This is the pressure shell of a hand-worked DN250 globe valve for water, oil and steam at 16 bar, tested at 24 bar; we need 400 a year. Take the crossing of the pipe's axis and the vertical stem axis as datum. PN16 raised-face pipe flanges to EN 1092-1 meet it 325 mm to either side. A seat ring, 247.7 mm across, 12 mm high and with a 225 mm bore, has its sealing face 17 mm up. Above it a 238 mm disc lifts 84 mm, and both go in from the top. A gasket of 268 x 299 mm lies 246 mm up under a 299.7 mm spigot, held by twelve M20 bolts on a 350 mm circle. The stem presses the seat down with 100 kN and pulls the top joint up as hard. Keep 70% of the pipe's bore area clear and stay within 230 mm below the axis.

The passage has to duck under a level seat and climb over it, so the body is a cored sand casting in steel, parted on the plane of pipe and stem. The wall is 14 mm. At the widest inside span, 322 mm, the test pressure gives 2.4 × 161 / 14 = 28 MPa. The corner where the outlet leaves the chamber will see more and needs a strain gauge.

The chamber swells to 350 mm outside to let flow round the lifted disc, then narrows to a neck 262 mm inside, which still passes disc and seat ring. The partition is 26 mm thick. Its recess, 248 mm wide and 9 mm deep, leaves 17 mm of steel under the ring.

A recess of 300 × 6 mm in the top flange centres the spigot and traps the gasket. All three flanges are 30 mm thick, the pipe flanges plus a 3 mm raised face. As drawn, the body misses the steam duty: steam at 16 bar is 204 °C hot, and there PN16 flanges in plain cast steel are good for only about 13 bar. For 16 bar of steam the pipe flanges must become PN25, 425 mm across with twelve 30 mm holes on a 370 mm circle, and the pipe's with them; with PN16 flanges the valve must be marked for steam up to 13 bar. Two drafted webs lie in the parting, and raised arrows on both flanks show the flow.

CAD program (CadQuery, mm):

```python
"""Body."""

import math
import cadquery as cq

LENGTH, PORT_D = 650, 250
FLANGE_D, FLANGE_T, HUB_D, HUB_H, FACE_D, FACE_H = 405, 30, 310, 7, 320, 3
BOLTS, PORT_CIRCLE, PORT_HOLE = 12, 355, 26
BONNET_CIRCLE = 350
BONNET_HOLE = 22
AXIS_HEIGHT, NECK_R, NECK_TOP = 206, 145, 252
WALL, RUN_ON = 14, 50
PORT_R = PORT_D / 2 + WALL
MOUTH = [LENGTH / 2 + RUN_ON, LENGTH / 2 + 10, LENGTH / 2 - 28]
INLET = [*(((-x, PORT_R), (-x, -PORT_R), PORT_R) for x in MOUTH),
         ((-260, 132), (-260, -140), 139), ((-222, 119), (-221, -164), 141), ((-186, 99), (-175, -188), 145),
         ((-152, 66), (-115, -203), 149), ((-117, 45), (-45, -203), 152), ((-82, 44), (28, -176), 152),
         ((-55, 60), (90, -119), 146), ((-30, 95), (131, -50), 128), ((0, 140), (146, 20), 100)]
OUTLET = [*(((x, PORT_R), (x, -PORT_R), PORT_R) for x in MOUTH),
          ((258, 139), (256, -130), 139), ((215, 152), (212, -108), 146), ((170, 172), (169, -72), 157),
          ((124, 185), (124, -32), 164), ((80, 187), (80, -10), 163), ((35, 178), (35, 0), 153)]
GALLERY = [(-70, 90, 90, 88), (-35, 124, 130, 120), (0, 143, 156, 151), (35, NECK_R, 170, 170), (70, NECK_R, 174, 175),
           (105, NECK_R, 172, 173), (140, NECK_R, 162, 164), (175, NECK_R, 150, 151),
           *((z, NECK_R, NECK_R, NECK_R) for z in (210, 245, 280, 315))]
CHAMBER = [((-left, z), (right, z), half) for z, left, right, half in GALLERY]
OUTLET_BLEND, INLET_BLEND = 35, 14
WEB_T = 18
WEB_EDGE = 4
DRAFT = 2
UPPER_WEB = [(-290, 120), (-240, 94), (-125, 136), (-125, 177)]
LOWER_WEB = [(40, -150), (275, -116), (210, -79), (80, -103)]
FOOT_D = 40
ARROW_Z, ARROW_RISE = 105, 3
ARROW = [(-74, 0), (-80, 7), (-40, 7), (-35, 3), (48, 3), (45, 8), (80, 0)]  # its upper half
DECK_LOW, DECK_TOP, DECK_R, KNEE_R, KNEE_Z = -12, 14, 128, 148, 9  # the partition
SEAT_BORE = 225
SEAT_D = 248
SEAT_SINK = 9
RECESS_D, RECESS_H = 300, 6  # the flanges stay apart, so the bolts' load goes through the gasket
SEAT_Z = DECK_TOP - SEAT_SINK
UP = (True, True, False)
PORTS = [cq.Plane((side * LENGTH / 2, 0, 0), (0, 0, 1), (side, 0, 0)) for side in (-1, 1)]
BONNET = cq.Plane((0, 0, NECK_TOP), (1, 0, 0), (0, 0, 1))
FLANGES = [*(cq.Plane((side * (LENGTH / 2 - FACE_H), 0, 0), (0, 0, 1), (side, 0, 0)) for side in (-1, 1)), BONNET]


def turned(*section):
    """A ring or shaft about z from its half section."""
    return cq.Workplane("XZ").polyline(section).close().revolve(360, (0, 0, 0), (0, 1, 0))


def bolt_circle(plane, diameter):
    """Twelve places that straddle the centre lines."""
    return cq.Workplane(plane).polarArray(diameter / 2, 180 / BOLTS, 360, BOLTS)


def blend(first, second, radius):
    """Two solids joined, with a fillet all along their seam."""
    shells = [body.val().Shells()[0] for body in (first, second)]

    def on_seam(edge):
        points = [cq.Vertex.makeVertex(*edge.positionAt(u).toTuple()) for u in (0.3, 0.6)]
        return all(shell.distance(point) < 0.01 for shell in shells for point in points)

    return first.union(second).edges().filter(on_seam).fillet(radius)


def web(outline, thickness, edge):
    """A drafted plate that lies in the parting, y = 0."""
    plate = cq.Workplane("XZ").polyline(outline).close().extrude(thickness / 2, both=True, taper=DRAFT)
    return plate.faces("<Y or >Y").edges().fillet(edge)


def duct(sections, wall=0):
    """A smooth duct through oval sections; with wall, the passage inside it."""
    sense = math.copysign(1, -sections[0][0][0])
    lines = []
    for k, inward in ((0, sense), (1, -sense)):
        line = [cq.Vector(row[k][0], 0, row[k][1]) for row in sections]
        ways = [(b - a).normalized() for a, b in zip([line[0], *line], [*line[1:], line[-1]])]
        lines.append([point + cq.Vector(way.z, 0, -way.x) * (wall * inward) for point, way in zip(line, ways)])
    ovals = []
    for crown, keel, (*_, half) in zip(*lines, sections):
        middle, arm = (crown + keel) * 0.5, (keel - crown) * 0.5
        turns = [k * math.pi / 8 for k in range(16)]
        points = [middle + arm * math.cos(t) + cq.Vector(0, half - wall, 0) * math.sin(t) for t in turns]
        oval = cq.Edge.makeSpline(points, periodic=True, parameters=[float(k) for k in range(17)])
        ovals.append(cq.Wire.assembleEdges([oval]))
    return cq.Workplane(obj=cq.Solid.makeLoft(ovals))


def body_skin():
    """The outside of the body between its flanges."""
    # the way of the flow, on both sides of the chamber
    arrows = (
        cq.Workplane("XZ", origin=(0, 0, ARROW_Z))
        .polyline([*((x, -z) for x, z in ARROW), *ARROW[-2:0:-1]])
        .close()
        .extrude(2 * NECK_R, both=True)
        .intersect(duct(CHAMBER, -ARROW_RISE))
    )
    skin = blend(blend(duct(CHAMBER), duct(OUTLET), OUTLET_BLEND), duct(INLET), INLET_BLEND)
    skin = skin.intersect(cq.Workplane().box(LENGTH - FLANGE_T, LENGTH, 2 * NECK_TOP - FLANGE_T))
    for outline in (UPPER_WEB, LOWER_WEB):
        skin = skin.union(web(outline, WEB_T, WEB_EDGE))
    skin = skin.union(cq.Workplane(origin=(0, 0, -AXIS_HEIGHT)).circle(FOOT_D / 2).extrude(2 * WALL))
    hub = turned((0, -10), (PORT_R - 6, -10), (HUB_D / 2, 0), (HUB_D / 2, FLANGE_T), (0, FLANGE_T)).val()
    for flange in FLANGES:
        place = cq.Location(flange) * cq.Location(cq.Vector(0, 0, -FLANGE_T - HUB_H))
        skin = skin.union(cq.Workplane(obj=hub.moved(place)))
    return skin.union(arrows)


def body_passage():
    """Inlet, seat throat, chamber and outlet, running on past the three flanges."""
    inlet = (
        duct(INLET, WALL)
        .cut(turned((0, DECK_LOW), (DECK_R, DECK_LOW), (KNEE_R, KNEE_Z), (KNEE_R, NECK_TOP), (0, NECK_TOP)))
        .cut(cq.Workplane(origin=(LENGTH / 2, 0, DECK_LOW)).box(LENGTH, LENGTH, LENGTH, centered=UP))
    )
    above = cq.Workplane(origin=(0, 0, DECK_TOP)).box(2 * LENGTH, LENGTH, LENGTH, centered=UP)
    belly = duct(INLET).cut(above)
    return (
        duct(CHAMBER, WALL)
        .intersect(above)
        .union(duct(OUTLET, WALL))
        .cut(belly)
        .union(inlet)
        .union(cq.Workplane().cylinder(2 * DECK_TOP + WALL, SEAT_BORE / 2))
    )


body = body_skin()
for flange in FLANGES:
    body = body.union(cq.Workplane(flange).circle(FLANGE_D / 2).extrude(-FLANGE_T))
for port in PORTS:
    body = body.union(cq.Workplane(port).circle(FACE_D / 2).extrude(-FACE_H))
body = body.cut(body_passage())
for port in PORTS:
    body = body.cut(bolt_circle(port, PORT_CIRCLE).circle(PORT_HOLE / 2).extrude(-FACE_H - FLANGE_T))
body = (
    body.cut(cq.Workplane(BONNET).circle(RECESS_D / 2).extrude(-RECESS_H))
    .cut(bolt_circle(BONNET, BONNET_CIRCLE).circle(BONNET_HOLE / 2).extrude(-FLANGE_T))
    .cut(cq.Workplane(origin=(0, 0, SEAT_Z)).circle(SEAT_D / 2).extrude(SEAT_SINK))
)

result = body
```
